Job: a rest behind the left thigh of a powered lifting suit, backing a webbing strap. Three a year.

Datum is the inner face of the suit's thigh link, outside the leg, at the midpoint between two M4 threads that lie 9 mm in front and 9 mm behind. The 25 mm wide, 1.5 mm thick strap starts under your part at that link and loops round the thigh. The loop is 178 mm wide, and its inner face passes 87 mm behind the datum.

The crotch lies about 6 mm below screw height, so the strap slopes down 22° towards the inner thigh to pass beneath it. The inner thigh needs to stay soft, because the legs brush together.

As the knee drive straightens the leg, the thigh is pressed forward with up to 400 N. The suit is worn over trousers.

The strap alone would cut into the thigh under 400 N, so a wider metal band lies inside it. Mine is 40 mm wide, 7.5 mm more than the strap on each side, and 2 mm thick. It is 5052-H32 sheet, laser-cut and rolled, since that alloy bends readily.

The shape is a J. It starts flat on the link, with two 4.5 mm holes for the M4 screws, turns the rear corner on a 60 mm inside radius and runs across the back. It ends 109 mm from the link, 20 mm past the middle of the loop. The inner thigh then meets only webbing. The strap outside closes the loop and holds the free end against the leg.

The whole band is cut on the same 22° slope as the strap. A level one would leave the strap's line and head for the crotch.

All four corners are rounded to 10 mm, and the edges of the outline to 0.5 mm on both faces. Left square, the lower corner at the free end would be a 68° point, and under 400 N the corners and sharp cut edges would dig into the thigh through the trousers and chafe the strap. The edges are rounded on the flat blank, before it is rolled. The two holes keep plain edges, so that the screw heads have their full seat.

CAD program (CadQuery, mm):

```python
"""Left thigh cradle."""

import math
import cadquery as cq

CLEAR = {3: 3.4, 4: 4.5, 5: 5.5, 6: 6.6, 8: 9, 10: 11}  # ISO 273 medium
CUFF_SCREW = 9
WEB_T = 1.5
CRADLE_T = 2
CUFFS = {"thigh": (178, 88, 62)}  # wide, rear, radius
THIGH_SLANT = 22

wide, rear, r = CUFFS["thigh"]
t = CRADLE_T
width = 40
link_end, free_end = -15, -wide / 2 - 20
outside = -WEB_T
back = rear - (WEB_T + t) / 2 + t / 2  # the strip's outer face behind the limb
screws = [(-CUFF_SCREW, 0), (CUFF_SCREW, 0)]
across, up = math.cos(math.radians(THIGH_SLANT)), math.sin(math.radians(THIGH_SLANT))
corner_r, edge_r = 10, 0.5  # spare the thigh and the strap

# Inside its strap, from the link round the back of the limb
piece = (
    cq.Workplane("XY", origin=(0, 0, -200))
    .moveTo(outside, -60)  # overlong at the link, where the next cut ends it with round corners
    .lineTo(outside, back - r)
    .tangentArcPoint((-r, r))
    .lineTo(free_end, back)
    .lineTo(free_end, back - t)
    .lineTo(outside - r, back - t)
    .tangentArcPoint((r - t, t - r))
    .lineTo(outside - t, -60)
    .close()
    .extrude(400)
)

# At the link this cut leans 22° across the sheet; the laser's is square and passes 0.4 mm from it at either face
outline = cq.Sketch().rect(900, width).vertices().fillet(corner_r)
slanted = (
    cq.Workplane(cq.Plane(origin=(0, 0, 0), xDir=(0, 1, 0), normal=(across, 0, up)))
    .workplane(offset=-300)
    .center(link_end + 450, 0)
    .placeSketch(outline)
    .extrude(600)
)
piece = piece.intersect(slanted)

piece = piece.edges("|Y").edges("<X").fillet(corner_r)  # the free end's corners
piece = piece.edges("|Z").edges("<X").fillet(edge_r)  # from the free end it runs on round the whole outline

bores = cq.Workplane("YZ", origin=(-5, 0, 0)).pushPoints(screws).circle(CLEAR[4] / 2).extrude(10)
result = piece.cut(bores)
```
